- Two of these, one at each side of an incubator's rear bay, hold the edges of an upright plate that carries the electrics.
- Datum: the inner face of the cabinet's side panel, 1 mm steel, painted after assembly of the housing.
- The plate is 1 mm thick and 680 mm tall, and its edge stops 25 mm from the side panel. It has 4.6 mm holes 35 mm from the panel, at mid-height and 320 mm above and below, and is fitted from behind.
- A 50 mm insulation mat lies against the side panel in front of the plate, and must not slide back.
- Load: plate and units weigh about 60 N, partly borne by the cabinet's base. The bay stays near room temperature.
- 3,000 a year, left and right together.

With 60 N over six screws, each takes about 10 N, so 1 mm sheet is ample. DC01 matches the side panel: the rail is spot-welded to it and powder coated with it.

It is a plain angle with one bend, as tall as the plate. The 18 mm leg takes the welds. The 43 mm face laps the plate by 18 mm and covers most of the mat's end, so the mat is held without a part of its own.

Three 3.2 mm holes let 4.2 mm tapping screws cut their thread in the sheet. They lie 8 mm from the free edge. As they are placed evenly about mid-height, the same piece turned end for end fits the other side.

The model, in CadQuery:

```python
"""Partition rail. x = 0 is the side panel's inner face; y runs along the height and z to the rear.

Only PARTITION_SCREWS counts x from the cabinet's middle.
"""

import cadquery as cq

WIDTH = 680
SHEET = 1
HALF = WIDTH / 2
PILOT = 3.2
PARTITION_H = 680

PARTITION_SCREWS = [(304, dz) for dz in (-320, 0, 320)]

# Bent sheet: inner bend radius SHEET, outer 2 * SHEET
rail = (
    cq.Workplane("XZ")
    .moveTo(-43, 0)
    .lineTo(-2 * SHEET, 0)
    .tangentArcPoint((0, 2 * SHEET), relative=False)
    .lineTo(0, 2 * SHEET + 16)
    .lineTo(-SHEET, 2 * SHEET + 16)
    .lineTo(-SHEET, 2 * SHEET)
    .tangentArcPoint((-2 * SHEET, SHEET), relative=False)
    .lineTo(-43, SHEET)
    .close()
    .extrude(PARTITION_H / 2, both=True)
)

pilots = (
    cq.Workplane("XY")
    .pushPoints([(x - HALF + SHEET, dz) for x, dz in PARTITION_SCREWS])
    .circle(PILOT / 2)
    .extrude(SHEET)
)

result = rail.cut(pilots)
```
